At up to 2,200 rpm and 0.28 N m, this shaft drives the impeller of a glass bioreactor from above its headplate. Taking heights from the plate's top face, two bearings of 7 mm bore and 6 mm width start at 4 and 34 mm, with a 10 N spring pushing their inner rings apart; a seal with dry-running PTFE lips fills the 7 mm below the face; a coupling half with a 7.03 mm bore from 44 to 58 mm has its M4 set screw at 52 mm; and the 37 g impeller, also bored 7.03 mm, has an M4 set screw 13 mm above its disc, which must be adjustable from 150 to 209 mm below the face. The shaft stands in culture for a week and is steamed at 121 °C; 200 are required yearly.

Whirling, not strength, calls for 7 mm. With the impeller lowest, 216 mm overhang bearings 30 mm apart, and a 7 mm shaft has an end stiffness of 3EI/(L²(L + 30)) = 5.9 N/mm. With about 60 g moving, counting part of the shaft and some culture, it whirls near 3,000 rpm. A 6 mm shaft would whirl near 2,200 rpm, the top speed. Torque gives only 16 × 280/(π × 6³) = 6.6 MPa at the clip grooves.

The shaft is turned from 316L and ground to 6.995 mm so that the spring can slide the inner rings.

It hangs on a clip above the upper bearing. The lower clip's groove leaves 0.3 mm below the other bearing, so the spring loads the balls and not the clips.

Flats 1 mm deep keep set-screw marks below the round surface: 63 mm long for setting the impeller's height, 10 mm for the coupling.

The part in FreeCAD (millimetres):

```python
"""Shaft."""

import FreeCAD as App
import Part
from FreeCAD import Vector

BEARING_W = 6
BEARING_Z = (4, 34)
SHAFT_D, SHAFT_Z = 7, (-210, 57)  # its critical speed is 1.3 times the top speed or more, wherever the impeller is set
SHAFT_FLATS, FLAT_X = [(-198, -135), (47, 57)], 2.5  # set lowest, the impeller is covered by 0.6 L
CLIP_D = 6
CLIP_GROOVE = 0.8
CLIP_ROOM = 0.3  # over the lower clip, so that the spring's force goes through the balls
SHAFT_PLAY = 0.005  # ground to g6, so that the spring can slide the inner rings
CLIP_Z = (BEARING_Z[0] - CLIP_ROOM - CLIP_GROOVE, BEARING_Z[1] + BEARING_W)


def ring(outer, inner, height, z=0):
    base = Vector(0, 0, z)
    return Part.makeCylinder(outer / 2, height, base).cut(Part.makeCylinder(inner / 2, height, base))


shaft = Part.makeCylinder((SHAFT_D - SHAFT_PLAY) / 2, SHAFT_Z[1] - SHAFT_Z[0], Vector(0, 0, SHAFT_Z[0]))
shaft = shaft.makeChamfer(0.5, [e for e in shaft.Edges if isinstance(e.Curve, Part.Circle)])
for z in CLIP_Z:
    shaft = shaft.cut(ring(SHAFT_D, CLIP_D, CLIP_GROOVE, z))
for low, high in SHAFT_FLATS:
    shaft = shaft.cut(Part.makeBox(2, SHAFT_D, high - low, Vector(FLAT_X, -SHAFT_D / 2, low)))

result = shaft
Part.show(result)
```
